This plate holds a rotary switch to the back of a control panel and closes its detent housing. Datum: the panel's rear face, z = 0, on the shaft's axis.

- Panel: 1 to 5 mm thick. Four M4 x 12 screws on 36 x 36 come through it and a 1.3 mm frame floor. Field 50 x 50.
- Shaft: journal Ø7.3 up to z = 2.65, flange Ø9 up to 4.15.
- Stop washer: z 4.15 to 5.65, hub Ø11, two arms 4 wide to radius 11, horizontal at OFF. Stop it 60° either way against 3 N m.
- Star wheel: its Ø9.6 boss reaches forward to z = 5.65.
- Detent housing: flat face at z = 6, spigots Ø6 x 1.2 at x = ±15.3. A 2.9 screw passes through each from the front; its head, 5.5 x 2.4, must stay below the panel face.

Dry cabinet, flame-retardant. 100,000 a year.

The 3 N m stop sets the material. Each arm presses with 3000 / (2 x 7.9) = 190 N on 4.6 x 1.5 mm, or 28 MPa, which glass-filled nylon carries. PA6-GF30 V0 is also flame-retardant and moulds in one pull.

The plate is 48 x 48 x 6. A 2.1 mm recess in the rear face gives the washer its swing and leaves two solid wedges, whose flanks are the stops. The shaft runs in a 7.5 bore, and its flange has 0.25 mm of room ahead.

The M4 threads are brass inserts in 5 mm holes, set from behind against a 1 mm shoulder, so the panel screws pull them onto it. The tie screws' heads sink 2.7 mm, with 2.1 mm of plastic beneath them.

Solid, 6 mm would sink and cool slowly. The panel face is therefore cored 4.2 mm deep around the middle, leaving 1.8 mm walls and 1.1 mm ribs.

CAD program (CadQuery, mm):

```python
"""Mounting plate."""

from math import cos, radians, sin
import cadquery as cq

DRAFT = 0.6  # degrees, on moulded walls
PLAY = 0.15  # a side, in bearings, and between moulded walls and what they hold
SLIP = 0.1  # a side, in seats and in the shaft's bearings
ROOM = 0.25  # a side, round the shaft's flange; also ahead of it
THROW = 60  # degrees from OFF to each ON
PLATE, PLATE_R = 48, 4.5
FIX_PITCH = 36
FRAME_T = 6.5
EDGE_R = 0.6
RIB = 1.1
MOUNT_T = 6
WALL, CORE_R = 1.8, 0.6
PANEL_SCREW = (4, 12, 8, 3.1)  # thread, length, head, its height
INSERT, INSERT_SHOULDER, CORNER_PAD = (5, PANEL_SCREW[0], 5), 4.2, 12.4  # insert: its hole, thread, length
JOURNAL_D = 7.3
FLANGE_D = 9
FLANGE_T = 1.5
STOP_T, STOP_HUB, STOP_REACH, STOP_ARM = 1.5, 11, 11, 4
WHEEL_BOSS = 0.5
TIE_X = 15.3
TIE_HOLE = 3.2
TIE_BOSS = 6
SPIGOT_H = 1.2
TIE_SCREW = (2.9, 25, 5.5, 2.4)
TIE_SINK = 2.7
NECK_AT = FRAME_T + MOUNT_T
WHEEL_AT = NECK_AT + PLAY
STOP_AT = WHEEL_AT - WHEEL_BOSS - STOP_T


def rounded_square(size, radius):
    return cq.Sketch().rect(size, size).vertices().fillet(radius)


def plate_outline(inset=0):
    return rounded_square(PLATE - 2 * inset, PLATE_R - inset)


stop_z = STOP_AT - ROOM - FRAME_T
mount = (
    cq.Workplane("XY")
    .placeSketch(plate_outline())
    .extrude(MOUNT_T, taper=DRAFT)
    .faces(">Z")
    .edges()
    .fillet(EDGE_R)
)

# Corings in the panel face
core_h = MOUNT_T - WALL
outer = cq.Workplane("XY").placeSketch(plate_outline(WALL)).extrude(core_h, taper=DRAFT)
outer = outer.cut(cq.Workplane("XY").circle(STOP_REACH + PLAY + WALL).extrude(core_h, taper=-DRAFT))
pad = cq.Workplane("XY").placeSketch(rounded_square(CORNER_PAD, PLATE_R)).extrude(core_h, taper=-DRAFT)
pad_at = (FIX_PITCH + WALL) / 2
for x in (-pad_at, pad_at):
    for y in (-pad_at, pad_at):
        outer = outer.cut(pad.translate((x, y, 0)))
tie_wall = cq.Workplane("XY").circle(TIE_BOSS / 2 + WALL).extrude(core_h, taper=-DRAFT)
for x in (-TIE_X, TIE_X):
    outer = outer.cut(tie_wall.translate((x, 0, 0)))
rib = cq.Workplane("XY").rect(2 * PLATE, RIB).extrude(core_h, taper=-DRAFT)
for turn in (0, 45, 90, 135):
    outer = outer.cut(rib.rotate((0, 0, 0), (0, 0, 1), turn))
mount = mount.cut(outer)

inner_h = stop_z - WALL
inner = cq.Workplane("XY").circle(STOP_REACH - CORE_R).circle(FLANGE_D / 2 + WALL).extrude(inner_h)
rib = cq.Workplane("XY").rect(PLATE, RIB).extrude(inner_h)
for turn in (0, 45, 135):
    inner = inner.cut(rib.rotate((0, 0, 0), (0, 0, 1), turn))
mount = mount.cut(inner.edges("|Z").fillet(CORE_R))

# Room that the stop washer sweeps; its ends are the stops
floor = cq.Workplane("XY", origin=(0, 0, stop_z))
sweep_h = MOUNT_T - stop_z
apex = STOP_ARM / 2 / cos(radians(THROW))
x, y = PLATE * cos(radians(THROW)), apex + PLATE * sin(radians(THROW))
stop = floor.polyline([(0, apex), (x, y), (-x, y)]).close().extrude(sweep_h)
room = (
    floor.circle(STOP_REACH + 3 * PLAY)
    .extrude(sweep_h)
    .cut(stop)
    .cut(stop.rotate((0, 0, 0), (0, 0, 1), 180))
    .union(floor.circle(STOP_HUB / 2 + 2 * PLAY).extrude(sweep_h))
)
mount = mount.cut(room)

mount = (
    mount.copyWorkplane(cq.Workplane("XY", origin=(0, 0, stop_z)))
    .pushPoints([(0, 0)])
    .cboreHole(JOURNAL_D + 2 * SLIP, FLANGE_D + 2 * ROOM, FLANGE_T)
)
mount = (
    mount.copyWorkplane(cq.Workplane("XY", origin=(0, 0, MOUNT_T)))
    .pushPoints([(-TIE_X, 0), (TIE_X, 0)])
    .cboreHole(TIE_HOLE, TIE_BOSS + 2 * SLIP, SPIGOT_H)
)
mount = mount.cut(
    cq.Workplane("XY")
    .pushPoints([(-TIE_X, 0), (TIE_X, 0)])
    .circle(TIE_SCREW[2] / 2 + 2 * PLAY)
    .extrude(TIE_SINK)
)
mount = (
    mount.copyWorkplane(cq.Workplane("XY", origin=(0, 0, MOUNT_T)))
    .rarray(FIX_PITCH, FIX_PITCH, 2, 2)
    .cboreHole(INSERT_SHOULDER, INSERT[0], INSERT[2])
)

result = mount
```
